On a palletizing gripper, a guided air cylinder nudges tall, rigid packs sideways against their neighbours. This is the piece that touches the pack.

It is screwed to the cylinder's end plate, which is 128 wide and 48 high and has two M8 threads, 16 deep and 90 apart, on its horizontal centre line. Take that line as datum. The pushing face should reach at least 55 above it. The cylinder pushes with 630 N over a stroke of 200. When drawn back, the piece passes between two side frames that stand 144 apart, centred on the cylinder. It must weigh little, since it counts against the robot's payload. Plan for 200 a year.

This is a flat plate, laser cut from 12 mm aluminium 6061-T6. It needs no bend and no milling, only two countersinks.

It is 132 wide, which leaves 6 mm to each side frame when the cylinder draws back. It reaches 65 above the screw line and 35 below. If a pack bears only on the top edge, 630 N acts 41 mm above the cylinder's end plate. That makes 26 N m, or 8 MPa in the 12 mm plate, so it stays flat. The corners have a radius of 8 so that they don't catch.

Two 9 mm holes are countersunk on the pushing side, at 90 degrees to 19 mm across, for countersunk M8 x 25 screws. Their heads lie about 0.5 mm under the face, and they go 13.5 mm into the cylinder's threads. Plain holes would be cheaper, but the heads of their screws would stand 8 mm proud and meet the pack first. Rigid packs can take that, but soft ones would be marked. Worse, a flat-sided pack would rest on the two heads, at the screw line, and never touch the face, so the plate would miss the reach of 55 above that line.

The model, in FreeCAD:

```python
"""Push plate. Nudges a tall load home from the side.

Y is up, and the screw line lies at y = -462. The back is at z = 0 and the pushing face at z = 12.
"""

import FreeCAD as App
import Part
from FreeCAD import Vector

CLEAR = {3: 3.4, 4: 4.5, 5: 5.5, 6: 6.6, 8: 9, 10: 11, 12: 13.5, 16: 17.5, 20: 22}

GRIP_T = 12
PUSHER_Z = -462
PUSH_BOLTS = [(-45, PUSHER_Z), (45, PUSHER_Z)]
SINK_D = 19  # of the countersinks, at the pushing face

plate = Part.makeBox(2 * 66, 35 + 65, GRIP_T, Vector(-66, PUSHER_Z - 35, 0))
plate = plate.makeFillet(8, [e for e in plate.Edges if e.BoundBox.ZLength > GRIP_T / 2])

for x, y in PUSH_BOLTS:
    plate = plate.cut(Part.makeCylinder(CLEAR[8] / 2, GRIP_T + 2, Vector(x, y, -1)))
    # 90 degrees; the face cuts it at half its height, where it is SINK_D across
    plate = plate.cut(Part.makeCone(0, SINK_D, SINK_D, Vector(x, y, GRIP_T - SINK_D / 2)))

result = plate
Part.show(result)
```
